Each footrest of a wheelchair hangs from a bent tube that is welded to the frame's front upright. It needs a brace below that joint.

1. The upright is a vertical 32 mm tube; its axis is the datum. It stands in a 38 mm caster housing, to which it is welded and whose top is 12 mm below the brace's axis.
2. The footrest tube is 22 mm in diameter. At the brace's level its axis is 182.5 mm ahead of the datum, and it leans 19 degrees from the vertical, moving forward as it goes down.
3. The footrest tube's own joint with the upright is 106 mm above the brace.
4. A user may stand on the footplate: 500 N down, 322 mm ahead of the datum and about 100 mm to the side of the plane in which both tubes lie.
5. Both tubes are weldable steel. Use is dry.
6. We need 20 a year.

Standing on the footplate turns the footrest about its upper joint with 500 N × 322 mm = 161 N m. Over 106 mm of height, the brace is pushed with about 1,520 N.

A straight piece of S355 tube, 19 × 2 mm, has 107 mm² of section and sees 14 MPa from this push. The load also stands to the side, which tilts the footrest with 500 N × 100 mm = 50 N m. That moment acts about the brace's own length, and both tubes take part of it as twist. At worst the two joints hold it all as a pair of side forces, 50 N m / 0.106 m = 472 N each. At the brace's front end, 166.5 mm ahead of the upright's flank, this force bends the brace's root with 78.5 N m, and its section modulus of 412 mm³ sees another 191 MPa. Together that is 205 MPa against a yield of 355 MPa, so strength doesn't set its size. The diameter comes from the joints: 19 mm is narrower than both neighbours, so each end can sit fully against a tube's flank and be welded all round. Under the rear end only 12 − 9.5 = 2.5 mm is left above the caster housing. The brace is therefore tacked in place before the housing's own weld is run, and one bead there fills the gap and joins all three.

It is sawn 168.5 mm long and notched in a jig. The rear notch is 32 mm and square to the brace. The front one is 22 mm and follows the 19 degree lean. Close notches leave little gap for the weld to fill, and hold the footrest tube at its distance while it is tacked.

The part in CadQuery (millimetres):

```python
"""Hanger strut."""

import math
import cadquery as cq


def sin(degrees):
    return math.sin(math.radians(degrees))


def cos(degrees):
    return math.cos(math.radians(degrees))


def tan(degrees):
    return math.tan(math.radians(degrees))


UPRIGHT_D = 32
LOOP_D = 19
HANGER_D = 22
HANGER_Z = 452
HANGER_KNEE = 146
HANGER_RAKE = 19
STRUT_Z, STRUT_WALL = 346, 2


def hanger_x(z):
    return HANGER_KNEE + (HANGER_Z - z) * tan(HANGER_RAKE)


STRUT_ENDS = (12, hanger_x(STRUT_Z) - 2)


def cope(at, way, d, reach=32):
    """The notch in a tube's end that fits round another tube, whose axis is at and way."""
    return cq.Workplane(cq.Plane(origin=at, normal=way)).circle(d / 2).extrude(reach, both=True)


start, end = STRUT_ENDS
result = (
    cq.Workplane("YZ", origin=(start, 0, 0))
    .circle(LOOP_D / 2)
    .circle(LOOP_D / 2 - STRUT_WALL)
    .extrude(end - start)
    .cut(cope((0, 0, 0), (0, 0, 1), UPRIGHT_D))
    .cut(cope((hanger_x(STRUT_Z), 0, 0), (-sin(HANGER_RAKE), 0, cos(HANGER_RAKE)), HANGER_D))
)
```
